The shaft of an upright 6.5 kW motor, 3,105 rpm, 50 N m peak, both directions. Heights are from the motor's seat, up positive, and all bores are given:

- pinion: 22 mm, -117 to -87, 6 mm key; held from below
- oil seal: 28 mm, about -82 to -75
- ball bearing: 30 mm, -69 to -53; locates the shaft both ways
- rotor stack: 40 mm, 50 to 137
- aluminium fan: 32 mm, hub 137 to 160, up to 110 °C
- ball bearing: 25 mm, 201 to 216, floating
- brake hub: 22 mm, 228 to 254, 6 mm key; 40 N m
- encoder: 12 mm, 314 to 326; held from above by an M4 screw

The helical pinion pulls sideways with 2.2 kN and pushes up or down with 480 N. The lower bearing, seal and pinion go on from below, the rest from above. Quantity: 200 a year.

Everything slides on from one end or the other, so the diameters fall away both ways from a 45 mm collar under the rotor stack. The shaft is 442 mm long, turned from C45 bar.

The pinion overhangs the lower bearing. The 2.2 kN are 2,050 N along the pitch circle and 770 N away from the gear, and the 480 N act at the pitch radius of 24.4 mm. At the step above the pinion that makes 2,050 N x 15 mm = 30.8 N m one way and, in the worse direction of thrust, 770 N x 15 mm + 480 N x 24.4 mm = 23.3 N m across it, together 38.6 N m. Over 1,045 mm³ this gives 37 MPa in bending, and 50 N m adds 24 MPa in torsion. C45 takes that, and the notch of the keyseat beside it, without overall hardening.

The lower bearing sits between a 36 mm shoulder and a circlip groove below, so the upward thrust passes through the circlip into the bearing. The seal's track is 28 mm, smaller than the bearing's bore, so the bearing passes over it unharmed. The track is induction-hardened and ground, with a tapered lead-in.

The stack's seat is 0.05 mm oversize and the fan's 0.08 mm, since an aluminium hub grows away from steel when hot. Keyseats drive pinion and brake. The lower end has an M8 thread for the pinion's screw, the upper an M4. A groove above the brake hub takes a circlip.

CAD program (OpenSCAD, mm):

```openscad
// Rotor shaft.

$fn = 96;
eps = 0.01;

BALL_TIGHT = 0.012;
ROTOR_TIGHT = 0.05;
FAN_TIGHT = 0.08;
SLIP = 0.04;
PITCH = [[4, 0.7], [5, 0.8], [6, 1], [8, 1.25], [10, 1.5], [12, 1.75], [16, 2]];
DRIVE_BEARING = [30, 62, 16];  // 6206
REAR_BEARING = [25, 52, 15];  // 6205
MOTOR_SEAL = [28, 47, 7];
HUB_CLIP = [21, 1.3, 27, 1.2];
SHAFT_CLIP = [28.6, 1.6, 35.6, 1.5];  // DIN 471 30
SHAFT_CLIP_LAND = 3;  // the collar under its groove
GEAR_KEY = [6, 6, 25, 3.5, 2.8];
BRAKE_KEY = [6, 6, 20, 3.5, 2.8];
STATOR_TOP = 137;
REGISTER = 4;
STACK_Z = 50;
DRIVE_BEARING_Z = -69;
PINION_Z = -117;
PINION_W = 30;
PINION_BORE = 22;
SEAL_LEAD = [1, 3];
REAR_Z = STATOR_TOP - REGISTER;
REAR_H = 94;
REAR_BEARING_Z = 68;
FAN_BORE = 32;
FAN_HUB = 23;
BRAKE_Z = REAR_Z + REAR_H;
BRAKE_H = 85;
BRAKE_BORE = 22;
ENCODER_BORE = 12;
ROTOR_BORE = 40;
BRAKE_KEY_Z = BRAKE_Z + 14;

// The point at p[2] from corner p on the way to q.
function toward(p, q) =
    let (a = [p[0], p[1]], b = [q[0], q[1]])
    a + p[2] / norm(b - a) * (b - a);

// The corners of an outline; one given as [r, z, c] is chamfered by c.
function broken(points) =
    let (n = len(points))
    [for (k = [0 : n - 1])
        let (p = points[k])
        each (len(p) > 2
            ? [toward(p, points[(k + n - 1) % n]), toward(p, points[(k + 1) % n])]
            : [p])];

module turned(points) {
    rotate_extrude() polygon(broken(points));
}

// A plain ring.
module band(r0, r1, z0, z1) {
    turned([[r0, z0], [r1, z0], [r1, z1], [r0, z1]]);
}

function tap_drill(d) = d - lookup(d, PITCH);

// Full-diameter depth of the hole under a blind thread.
function drill_depth(d, depth) = depth + 3 * lookup(d, PITCH);

function drill_point(d) = d / 2 * tan(20);

// A blind tapped hole, down from z = 0.
module tapped(d, depth) {
    core = tap_drill(d);
    bottom = drill_depth(d, depth);
    turned([[0, eps], [d / 2, eps], [d / 2, -depth], [core / 2, -depth],
            [core / 2, -bottom], [0, -bottom - drill_point(core)]]);
}

// The slot for a key on the +x side of a shaft, centred at z.
module keyseat(key, d, z) {
    translate([d / 2 - key[3], 0, z])
        rotate([90, 0, 90])
            linear_extrude(key[1])
                hull()
                    for (s = [-1, 1])
                        translate([0, s * (key[2] - key[0]) / 2])
                            circle(d = key[0]);
}

BORE_CLIP_Z = DRIVE_BEARING_Z + DRIVE_BEARING[2];
ENCODER_SEAT = 14;
ENCODER_TAP = 10;
BRAKE_HUB_TOP = 27;
SHAFT_LOW = PINION_Z + 1;
SHAFT_HIGH = BRAKE_Z + BRAKE_H + ENCODER_SEAT;
HUB_CLIP_Z = BRAKE_Z + BRAKE_HUB_TOP;
PINION_KEY_Z = PINION_Z + PINION_W / 2 + 0.5;
PINION_TAP = 21;
SHAFT_CLIP_Z = DRIVE_BEARING_Z - SHAFT_CLIP[1];  // a circlip under the drive bearing takes the helical pinion's upward thrust

// [diameter, upper end] of each step
ROTOR_STEPS = [
    [PINION_BORE - SLIP / 2, PINION_Z + PINION_W],
    [MOTOR_SEAL[0], SHAFT_CLIP_Z - SHAFT_CLIP_LAND],
    [DRIVE_BEARING[0] + BALL_TIGHT, BORE_CLIP_Z],
    [36, STACK_Z - 20],
    [45, STACK_Z],
    [ROTOR_BORE + ROTOR_TIGHT, STATOR_TOP],
    [FAN_BORE + FAN_TIGHT, STATOR_TOP + FAN_HUB],
    [30, REAR_Z + REAR_BEARING_Z],
    [REAR_BEARING[0] + BALL_TIGHT, BRAKE_Z + 1],
    [BRAKE_BORE - SLIP, HUB_CLIP_Z + 4],
    [18, BRAKE_Z + BRAKE_H + 1],
    [ENCODER_BORE - SLIP, SHAFT_HIGH]
];

// The section of a stepped shaft, with a chamfer on every outer corner.
function stepped(steps, start) =
    let (last = len(steps) - 1)
    [
        [0, start],
        for (k = [0 : last])
            let (
                d = steps[k][0],
                low = k > 0 ? steps[k - 1][1] : start,
                high = steps[k][1],
                before = k > 0 ? steps[k - 1][0] : 0,
                after = k < last ? steps[k + 1][0] : 0
            )
            each [
                d > before ? [d / 2, low, 0.5] : [d / 2, low],
                d > after ? [d / 2, high, 0.5] : [d / 2, high]
            ],
        [0, steps[last][1]]
    ];

// The lead for the seal takes the place of the chamfer under its seat.
SEAL_CORNER = 3;
SEAL_CONE = [
    [MOTOR_SEAL[0] / 2 - SEAL_LEAD[0], PINION_Z + PINION_W],
    [MOTOR_SEAL[0] / 2, PINION_Z + PINION_W + SEAL_LEAD[1]]
];
STEPPED_SHAFT = stepped(ROTOR_STEPS, SHAFT_LOW);
ROTOR_SHAFT = [for (k = [0 : len(STEPPED_SHAFT) - 1])
    each (k == SEAL_CORNER ? SEAL_CONE : [STEPPED_SHAFT[k]])];

difference() {
    turned(ROTOR_SHAFT);
    keyseat(GEAR_KEY, PINION_BORE, PINION_KEY_Z);
    keyseat(BRAKE_KEY, BRAKE_BORE, BRAKE_KEY_Z);
    translate([0, 0, SHAFT_LOW]) rotate([180, 0, 0]) tapped(8, PINION_TAP);
    translate([0, 0, SHAFT_HIGH]) tapped(4, ENCODER_TAP);
    band(HUB_CLIP[0] / 2, BRAKE_BORE, HUB_CLIP_Z, HUB_CLIP_Z + HUB_CLIP[1]);
    band(SHAFT_CLIP[0] / 2, DRIVE_BEARING[0], SHAFT_CLIP_Z, DRIVE_BEARING_Z);
}
```
